Nine thousand times a year, someone will push this bearing into a robot bracket with a thumb. It must stay there and run dry.

The bracket's cheek is 1.5 mm aluminium with a laser-cut 8.0 mm hole. Take the cheek's inner face as datum. The bush goes in from that side. Inside, the servo's boss is 1.0 mm away. Outside, a retaining flange lies 2.9 mm from the datum. The bush may touch neither in normal running, yet should keep the aluminium from rubbing on them if the joint shifts.

The pin through it is 6.0 mm in diameter, in glass-filled nylon. The joint swings to and fro under up to 35 N. Each robot has 18.

Acetal slides well on nylon without oil and springs back after bending, which a snap fit needs. The bush is injection moulded; two slides form the groove that holds the cheek.

A flange, 9.6 mm across and 0.7 mm thick, lies inside the cheek and leaves 0.3 mm to the boss. A bead of 8.6 mm lies outside. Between them, 1.6 mm takes the 1.5 mm sheet. The nose ends at 2.6 mm, again 0.3 mm short of its neighbour. Flange and bead thus serve as the washers on both sides.

The bead must shrink by 0.6 mm to pass the 8.0 mm hole, which takes π × 0.6 = 1.9 mm from its circumference. A slit 3 mm wide right through the wall gives that and stays open. The nose tapers from the bead to 7.9 mm to lead it in.

The barrel is 7.9 mm outside, and the bore is 6.2 mm, for 0.2 mm of play on the pin.

CAD program (FreeCAD, mm):

```python
"""Idler bush. A slit bush that clips into the cheek, whose inner face is at z = 0. Flange and bead are the washers on the cheek's two sides."""

import FreeCAD as App
import Part
from FreeCAD import Vector

PIVOT_D = 8
BUSH_BORE, BUSH_D, BUSH_FLANGE_D, BUSH_FLANGE_T, BUSH_SLIT = 6.2, 7.9, 9.6, 0.7, 3
BUSH_BARB, BUSH_NOSE, BUSH_LAND, BUSH_PLAY = 0.3, 1, 0.3, 0.1  # its bead snaps through the cheek
BRACKET_T = 1.5
BUSH_BARREL = BRACKET_T + BUSH_PLAY

bead, tip = PIVOT_D / 2 + BUSH_BARB, BUSH_BARREL + BUSH_NOSE
flange = Part.makeCylinder(BUSH_FLANGE_D / 2, BUSH_FLANGE_T, Vector(0, 0, -BUSH_FLANGE_T))
barrel = Part.makeCylinder(BUSH_D / 2, BUSH_BARREL)
land = Part.makeCylinder(bead, BUSH_LAND, Vector(0, 0, BUSH_BARREL))
nose = Part.makeCone(bead, BUSH_D / 2, BUSH_NOSE - BUSH_LAND, Vector(0, 0, BUSH_BARREL + BUSH_LAND))
bush = flange.multiFuse([barrel, land, nose]).removeSplitter()

bore = Part.makeCylinder(BUSH_BORE / 2, 4 * tip, Vector(0, 0, -2 * tip))
bush = bush.cut(bore)

# the slit lies toward the bracket's web
slit = Part.makeBox(BUSH_D, BUSH_SLIT, 4 * tip, Vector(-BUSH_D, -BUSH_SLIT / 2, -2 * tip))
result = bush.cut(slit)
Part.show(result)
```
